Two 6004 ball bearings, 20 x 42 x 12 mm, carry an idler gear in a lapping machine's drive. They sit flush with the faces of the 30 mm wide gear, and their outer rings rest on a rib between them, bored to 36 mm. The inner rings slide on a fixed stud of 19.99 mm. An M8 screw at the stud's end clamps them against its shoulder.

Something must carry that clamping force from one inner ring to the other; otherwise it would go through the balls. The inner rings' faces reach about 27 mm across. They stand still, while the outer rings and the rib turn.

At 400 MPa in its 36.6 mm² the screw pulls 15 kN, far more than the gear ever gives endwise. The bearings are sealed, and the drive is greased. Sixty a year are needed.

The length follows from the gear: 30 mm less two bearings of 12 mm leaves 6 mm, the width of the rib between the outer rings. With both gaps equal, tightening the screw does not load the balls.

A plain ring does this. It is turned and parted from S235, then blackened. The 20.2 mm bore passes over the stud with 0.1 mm all round. The outside is 26 mm, so it bears only on the inner rings, and the turning rib runs 5 mm away.

The edges are chamfered 0.5 mm, which leaves a contact face from 21.2 to 25 mm across, or 138 mm². Under 15 kN that is 109 MPa, less than half the yield of S235.

The model, in CadQuery:

```python
"""Idler spacer. Between the inner rings, so that the stud's screw clamps them and not the balls."""

import cadquery as cq

EDGE = 0.5
IDLER_BEARING = (20, 42, 12)  # 6004
GEAR_W = 30
IDLER_LAND = 26

result = (
    cq.Workplane("XY")
    .circle(IDLER_LAND / 2)
    .circle((IDLER_BEARING[0] + 0.2) / 2)
    .extrude(GEAR_W - 2 * IDLER_BEARING[2])
    .faces("|Z")
    .edges()
    .chamfer(EDGE)
)
```
